An earth wire of up to 4 mm², stranded and about 2.6 mm thick, is pressed on a steel lug by an M4 screw with an 8 mm head, and this part goes between head and wire to spread the pressure and keep the strands in. The lug is 10 mm wide and 1.5 mm thick, with the screw on its centreline; from the screw's axis it runs 5 mm to its free end, where the wire arrives, and 7 mm to the plate that it is bent from, and plastic begins 5.1 mm behind its clamping face. Fitters tighten the screw with one hand on the driver, so nothing may turn with it; each connector holds two, which makes 200,000 a year, in warm surroundings with some moisture.

A loose washer would turn with the screw and push the strands out sideways. This saddle is a small channel whose two lips straddle the lug. They stand 11 mm apart over the 10 mm lug, so the saddle drops on easily but can turn only a few degrees.

The lips are 4 mm long. With a 2.6 mm wire underneath they still overlap the lug by 4 − 2.6 = 1.4 mm, and with no wire they stay clear of the plastic at 5.1 mm. Between the screw and each lip there is 5.5 − 2 = 3.5 mm, enough for the thickest wire on either side.

The saddle is 9 mm long, so it covers most of the lug and ends 2.5 mm short of the plate. It is pierced, trimmed and bent from 1 mm DC01 in a progressive die, which suits a plain bent shape in this number, and nickel plated against rust. The hole is 4.3 mm for the M4 screw.

The part in build123d (millimetres):

```python
"""Earth saddle."""

from build123d import *

LUG_W = 10
M4_CLEAR = 4.3
SADDLE_T, SADDLE_L, SADDLE_LIP, SADDLE_BEND = 1, 9, 4, 0.5  # its lips straddle the lug and keep the wire in


def bent(points, thickness, radius):
    """The section of a strip along its middle line, with that inside radius at the bends."""
    with BuildSketch() as section:
        with BuildLine():
            FilletPolyline(*points, radius=radius + thickness / 2)
        trace(line_width=thickness)
    return section.sketch


SADDLE_Y = (LUG_W + SADDLE_T) / 2 + SADDLE_BEND
SADDLE_LINE = [(-SADDLE_Y, -SADDLE_LIP), (-SADDLE_Y, SADDLE_T / 2), (SADDLE_Y, SADDLE_T / 2), (SADDLE_Y, -SADDLE_LIP)]

with BuildPart() as saddle:
    with BuildSketch(Plane.YZ):
        add(bent(SADDLE_LINE, SADDLE_T, SADDLE_BEND))
    extrude(amount=SADDLE_L / 2, both=True)
    Hole(M4_CLEAR / 2)

result = saddle.part
```
